The arm between a drone's hinge socket and its motor pod is still to be designed. Datum: the shoulder in the socket, measured outward along the arm.

The socket clamps a 25 mm round over the first 38 mm. An M2.5 screw comes in from above at 7 mm and fixes the rotation. The pod clamps the same diameter from 151 to 165 mm and on a narrow rib at 182 mm; the wall of its motor well stands at 189.3 mm. It has 3 mm pegs at 182 mm, one from above and one from below, which reach 2 mm in from the outside.

The motor's axis is at 217 mm and lifts with 25 N. Speed controllers up to 20 mm across their corners lie inside the arm with the motor leads beside them, and must get rid of their heat through it. Ends must not cut the leads. Outdoor use, 4,000 a year, as light and cheap as the load allows.

Room for the controllers rules here, not strength. An aluminium tube of 25 x 0.8 mm has a 23.4 mm bore, which leaves space for leads beside a 20 mm controller, and its wall carries their heat outside. Carbon tube would weigh less but cost more and conduct worse.

The largest free moment is at the socket's mouth: 25 N x 179 mm on a section modulus of 357 mm³ gives 13 MPa. The rotor's end rises by about 0.16 mm.

The tube is sawn to 188 mm, 1.3 short of the motor well's wall, so its end never keeps the pod's pegs from their holes. Two holes go through both walls in one jig: 2.7 mm for the clocking screw and 3.2 mm for the pegs. Being drilled together, they set the motor square to the hinge. The ends are chamfered by 0.2 mm for the leads' sake, and the tube is anodised black.

The model, in FreeCAD:

```python
"""Arm tube. The socket's shoulder is at z = 0 and +z runs outward; the arm's up and down lie along x.

ARM_START, CLOCK_X and MOTOR_X count from above the hinge's pivot, 8 mm before the shoulder.
"""

from math import cos, radians, sin
import FreeCAD as App
import Part
from FreeCAD import Vector

WHEELBASE = 700
SCREW_HOLE = 2.7
TUBE_EDGE = 0.2  # broken where wires or fingers meet a tube's end
PIVOT_U = 127
DIHEDRAL, PIVOT_DROP = 5, 14.7
TUBE_D, TUBE_WALL = 25, 0.8
ARM_START, ARM_LENGTH = 8, 188
MOTOR_X = (WHEELBASE / 2 - PIVOT_U + PIVOT_DROP * sin(radians(DIHEDRAL))) / cos(radians(DIHEDRAL))
CLOCK_X = 15
POD_NECK_SCREW = (-35, 18)
PEG_HOLE = 3.2
ARM_HOLES = [(CLOCK_X - ARM_START, SCREW_HOLE), (MOTOR_X + POD_NECK_SCREW[0] - ARM_START, PEG_HOLE)]
d = TUBE_D
wall = TUBE_WALL
length = ARM_LENGTH
holes = ARM_HOLES
edge = TUBE_EDGE

piece = Part.makeCylinder(d / 2, length).cut(Part.makeCylinder(d / 2 - wall, length))
piece = piece.makeChamfer(edge, [e for e in piece.Edges if isinstance(e.Curve, Part.Circle)])
for z, hole in holes:
    piece = piece.cut(Part.makeCylinder(hole / 2, 2 * d, Vector(-d, 0, z), Vector(1, 0, 0)))

result = piece
Part.show(result)
```
